A wet or gloved hand holds this part while it cranks a winch, pushing with about 100 N and now and then 150 N. It must turn freely on a fixed steel pin that is riveted to the crank arm. Measured from the arm's face, the pin is 12 mm in diameter for 94 mm and then has a head 23.5 mm across and 3.5 mm thick. The head keeps the part on, and should not be felt by the palm. Sun, rain and frost act on it all year. The winch is cheap, and 50,000 are made annually.

Sun and wet hands suggest a moulded plastic: UV-stabilised polypropylene, which also runs on steel without grease. The homopolymer turns brittle at about 0 °C, so for frost it must be an impact copolymer.

A solid handle would sink and cool slowly, so it is hollow. The pin bears at both ends only, in a 12.4 mm hole through a 3.2 mm floor next to the arm, and at its head, which runs in a 23.9 mm mouth. The mouth is 5 mm deep, so the head stays at least 0.5 mm below the end. End play is 1 mm. Between the bearings the bore widens from 19.4 to 21 mm, half a degree of draft for the core.

The outside is 98 mm long, enough for a gloved hand, and waves between 28.5 and 26 mm to give the fingers four hollows. The mould parts along the axis, so the waves release. Most of the wall is 2.5 to 4.5 mm thick. The 2 mm rounding at the mouth thins its lip to about 0.3 mm at the very edge, which may wear.

The part in OpenSCAD (millimetres):

```openscad
// Grip.

$fn = 96;

GRIP_L = 98;
GRIP_D = 28.5;
GRIP_WAIST = 26;
WAVES = 4;
GRIP_EDGE = 2;
GRIP_BORE = 21;
GRIP_FLOOR = 3.2;
GRIP_DRAFT = 0.5;
PIN_D = 12;
PIN_HEAD_D = 23.5;
PIN_SUNK = 5;
PIN_PLAY = 0.4;

ARC_STEPS = 16;
WAVE_STEPS = 24;  // per half wave
eps = 0.01;

function arc(centre, r, from, to) =
    [for (i = [0 : ARC_STEPS])
        let (a = from + (to - from) * i / ARC_STEPS)
        centre + r * [cos(a), sin(a)]];

// Smooth cubic spline through crests and waists, upright at both ends
// and with a fuller crest at the top.
function waves() =
    let (
        n = 2 * WAVES,
        step = (GRIP_L - 2 * GRIP_EDGE) / n,
        crests = [for (k = [0 : n]) [(k % 2 == 1 ? GRIP_WAIST : GRIP_D) / 2, GRIP_EDGE + k * step]],
        // extra axial speed at each crest, fading away from the ends
        bottom = GRIP_D - GRIP_WAIST,
        top = (n - 1) * bottom,
        q = sqrt(3) - 2,
        qn = pow(q, n),
        speed = [for (k = [0 : n])
            ((bottom - top * qn) * pow(q, k) + (top - bottom * qn) * pow(q, n - k)) / (1 - qn * qn)]
    )
    [for (k = [0 : n - 1], i = [1 : WAVE_STEPS])
        let (t = i / WAVE_STEPS, a = crests[k], b = crests[k + 1])
        [a[0] + (b[0] - a[0]) * t * t * (3 - 2 * t),
         a[1] + step * t + speed[k] * t * (1 - t) * (1 - t) - speed[k + 1] * t * t * (1 - t)]];

module grip_outside() {
    end_r = GRIP_D / 2 - GRIP_EDGE;
    top = arc([end_r, GRIP_L - GRIP_EDGE], GRIP_EDGE, 0, 90);
    rotate_extrude()
        polygon(concat(
            [[0, 0]],
            arc([end_r, GRIP_EDGE], GRIP_EDGE, -90, 0),
            waves(),
            [for (i = [1 : ARC_STEPS]) top[i]],
            [[0, GRIP_L]]
        ));
}

// The room inside: the pin's shank runs in the floor, its head in the mouth.
module grip_core() {
    slope = tan(GRIP_DRAFT);
    seat = GRIP_L - PIN_SUNK;
    shank = (PIN_D + PIN_PLAY) / 2;
    head = (PIN_HEAD_D + PIN_PLAY) / 2;
    floor_r = GRIP_BORE / 2 - slope * (seat - GRIP_FLOOR);
    fillet = GRIP_FLOOR / 3;
    fillet_centre = [floor_r + slope * fillet - fillet / cos(GRIP_DRAFT), GRIP_FLOOR + fillet];
    rotate_extrude()
        polygon(concat(
            [[0, -eps], [shank, -eps], [shank, 0], [shank + slope * GRIP_FLOOR, GRIP_FLOOR]],
            arc(fillet_centre, fillet, -90, -GRIP_DRAFT),
            [[GRIP_BORE / 2, seat], [head, seat],
             [head + slope * (PIN_SUNK + 1), GRIP_L + 1], [0, GRIP_L + 1]]
        ));
}

difference() {
    grip_outside();
    grip_core();
}
```
